Please design the end fitting for a drone's landing-gear brace. One goes in each end of a carbon tube, 16 mm outside and 14 mm inside.

Datum is the pin's centre. The tube's end face lies 15 mm from it. The pin is 5 mm in diameter and sits in a fork with a 6.4 mm gap. The fork's ears are rounded at 7 mm about the pin, and its slot is 10.5 mm deep beyond it. With the lower pin out, the brace swings 124° in the upper fork. That fork also has a flat heel, 7.95 mm from the pin toward the tube, which should stop the brace in its working position.

Load along the brace: 275 N push and 65 N pull, in a hard landing. Outdoors, with rain and grit. Quantity: 400 a year.

Most of this piece is round, so I turn it from 6061-T6 bar, then mill the tongue and ream the hole.

**In the tube:** a 13.8 mm spigot, 24 mm long, leaves a 0.1 mm glue line. Its 1,040 mm² carry 275 N at 0.26 MPa. A 10 mm bore, 20 mm deep, takes out weight where the metal does little. The 15.8 mm collar seats on the tube's end. In rain, carbon corrodes bare aluminium that touches it, so I have the piece anodised before it is bonded, and the glue covers the collar's seat as well.

**In the fork:** the tongue is 6 mm thick, 0.2 mm clear on each side. The pin bears on 5 × 6 mm, about 9 MPa. The shoulders stand 8.05 mm from the pin, so they clear the 7 mm ears and meet the heel with 0.1 mm to spare.

**Tip:** it ends 7 mm past the pin with a 3 mm chamfer. A square corner would reach √(7.9² + 7²) = 10.55 mm and catch the 10.5 mm slot as the brace swings; chamfered, it reaches 8.9 mm.

CAD program (OpenSCAD, mm):

```openscad
// Brace eye. A plug with a tongue, bonded into the brace.

$fn = 96;
eps = 0.01;

STRUT_D = 16;
STRUT_BORE = 14;
EYE_TIP = 7;
EYE_NECK = 15;
EYE_SPIGOT = 24;
EYE_TONGUE = 6;
EYE_SHOULDER = 8.05;
EYE_CHAMFER = 3;
EYE_HOLLOW = 10;
SPIGOT_D = STRUT_BORE - 0.2;  // a glue line of 0.1
BRACE_PIN_D = 5;

// A strut end as turned, from the spigot's end to the tip.
module eye_profile() {
    spigot = SPIGOT_D / 2;
    r = STRUT_D / 2 - 0.1;
    end = -EYE_NECK - EYE_SPIGOT;
    polygon([
        [0, end],
        [spigot - 0.6, end],
        [spigot, end + 0.6],
        [spigot, -EYE_NECK],
        [r, -EYE_NECK],
        [r, EYE_TIP - EYE_CHAMFER],
        [r - EYE_CHAMFER, EYE_TIP],
        [0, EYE_TIP]
    ]);
}

module eye() {
    difference() {
        rotate_extrude() eye_profile();

        translate([0, 0, -EYE_NECK - EYE_SPIGOT - eps])
            cylinder(d = EYE_HOLLOW, h = EYE_SPIGOT - 4 + eps);

        for (s = [-1, 1])
            translate([0, s * (EYE_TONGUE + STRUT_D) / 2, STRUT_D - EYE_SHOULDER])
                cube([2 * STRUT_D, STRUT_D, 2 * STRUT_D], center = true);

        rotate([90, 0, 0])
            cylinder(d = BRACE_PIN_D, h = 2 * EYE_TONGUE, center = true);
    }
}

eye();
```
